Where the 3 mm fibre cable leaves the plug's metal nose it must not kink when it hangs or is pulled sideways. Design the piece that prevents this. Datum: the nose's rear face, y 0, on the cable axis; rearward is positive, millimetres.

The nose is two shells that close round the piece. Their rear wall, y −2 to 0, has an opening 7 wide and 4.8 high. In front of it is a bay 9.6 wide and 6.7 high. A crimped ring on the cable reaches back to y 0.8: 4.0 in diameter up to y −3.2, tapering to 3.4 at y −2.2.

A release tab slides 2 rearward beneath, its top at z −2.55, with rails beyond x ±7.4 and thumb studs from y 26.5. The piece is threaded on the cable before crimping and slid up later. Surroundings reach 70 °C. Quantity: 100,000 yearly.

The piece has to be soft at the tail and firmly held at the nose. I mould it in TPE, parted on the cable's axis, with a tapered pin for the bore. The bore runs from 3.0 mm at the tail to 3.6 mm at the rear wall and opens to 4.3 mm over the crimped ring.

A 9 × 6 mm collar sits in the bay. It overlaps the opening by 1 mm at the sides and 0.6 mm above and below, so the closed shells trap it without glue.

Outside, a 13 mm wide block leads into a tail tapering from 5.6 to 4.2 mm. Staggered slits, 0.7 mm wide, on top and at the sides let it bend gradually. The underside is cut flat at z −2.4, clear of the sliding tab by 0.15 mm, and the tail ends at 26.3 mm, ahead of the studs.

The tail stands free behind the block. A flat frame round it, with a cross bar at y 22, would spoil the sideways bend. Its two rails, 0.9 × 1.6 mm at x ±5.45, would tie the bar to the block and add 2 × 1.44 × 5.45² = 86 mm⁴ to the tail's own 29 mm⁴ at y 17. That would make the tail up to four times as stiff sideways, so a cable pulled that way would bend sharply at the tail's end.

The part in CadQuery (millimetres):

```python
"""Boot. A block with a slitted tail."""

from math import radians, tan
import cadquery as cq

HALF = 4.25
DRAFT = 1.5
END_Y = 84.3
REAR_Y = END_Y - 2
PLAY = 0.15
CABLE_D, BOOT_L, BOOT_Z = 3, 26.3, -2.4
BLOCK_W, BLOCK_L, BLOCK_Z, SWELL_DS, TAIL_DS = 13, 12.3, 1.5, (6.6, 6.2), (5.6, 4.2)
SLITS, SWELL_SLITS, SLIT_Y, SLIT_PITCH, SLIT_W, SLIT_DEEP = 4, 2, 14.2, 2.4, 0.7, 0.45
COLLAR, COLLAR_Y, BOOT_NECK, BORE_DRAFT = (9, 6), -3.8, (7, 4.8), 0.55
SPIGOT_D = 3.4
CRIMP_WALL = 0.3
SIDES = (-1, 1)


def block(width, ys, height, r=0, edge=0, slope=DRAFT):
    """A rectangle at z = 0, extruded with draft to the height, where its edge is rounded."""
    plan = cq.Sketch().rect(width, ys[1] - ys[0])
    if r:
        plan = plan.vertices().fillet(r)
    body = cq.Workplane("XY", origin=(0, sum(ys) / 2, 0)).placeSketch(plan).extrude(height, taper=slope)
    if edge:
        body = body.faces(">Z" if height > 0 else "<Z").edges().fillet(edge)
    return body


def turned(points):
    """A half section (radius, y), revolved about the cable's axis."""
    return cq.Workplane("XY").polyline(points).close().revolve(360, (0, 0, 0), (0, 1, 0))


def top_slit(width, y, floor):
    """A slit across the top, open upwards from its floor."""
    return cq.Workplane("XY", origin=(0, y, floor)).box(width, SLIT_W, HALF - floor, centered=(True, True, False))


def boot_bore():
    """Its mouth is widened over the crimp ring."""
    neck, mouth = CABLE_D / 2 + (BOOT_L - COLLAR_Y) * tan(radians(BORE_DRAFT)), SPIGOT_D / 2 + CRIMP_WALL + PLAY
    return turned([(0, COLLAR_Y), (mouth, COLLAR_Y), (mouth - 0.1, COLLAR_Y + 0.7), (neck, REAR_Y - END_Y), (CABLE_D / 2, BOOT_L), (0, BOOT_L)])


boot = cq.Workplane("XY")
for z in (BLOCK_Z, BOOT_Z):
    boot = boot.union(block(BLOCK_W, (0, BLOCK_L), z, r=1.5, edge=0.5))

# The swell and the tail, flat underneath
tail = turned([(0, 0), (SWELL_DS[0] / 2, 0), (SWELL_DS[1] / 2, BLOCK_L - 0.5), (TAIL_DS[0] / 2, BLOCK_L + 0.3), (TAIL_DS[1] / 2, BOOT_L), (0, BOOT_L)])
below = cq.Workplane("XY", origin=(0, BOOT_L / 2, BOOT_Z - HALF)).box(4 * HALF, 2 * BOOT_L, HALF, centered=(True, True, False))
boot = boot.union(tail.cut(below))

for k in range(1, SWELL_SLITS + 1):
    boot = boot.cut(top_slit(SWELL_DS[0], SLIT_Y - k * SLIT_PITCH, SWELL_DS[1] / 2 - SLIT_DEEP))
for k in range(SLITS):
    y = SLIT_Y + k * SLIT_PITCH
    radius = (TAIL_DS[0] + (TAIL_DS[1] - TAIL_DS[0]) * (y - BLOCK_L) / (BOOT_L - BLOCK_L)) / 2
    boot = boot.cut(top_slit(TAIL_DS[0], y, radius - SLIT_DEEP))
    x = radius - SLIT_DEEP + 0.6
    boot = boot.cut(
        cq.Workplane("XY", origin=(0, y - SLIT_PITCH / 2, 0))
        .pushPoints([(side * x, 0) for side in SIDES])
        .box(1, SLIT_W, 2 * HALF)
    )
for side in SIDES:
    boot = boot.union(block(BOOT_NECK[0], (REAR_Y - END_Y - 0.5, 0.5), side * BOOT_NECK[1] / 2))
    boot = boot.union(block(COLLAR[0], (COLLAR_Y, REAR_Y - END_Y), side * COLLAR[1] / 2))
boot = boot.cut(boot_bore())

result = boot
```
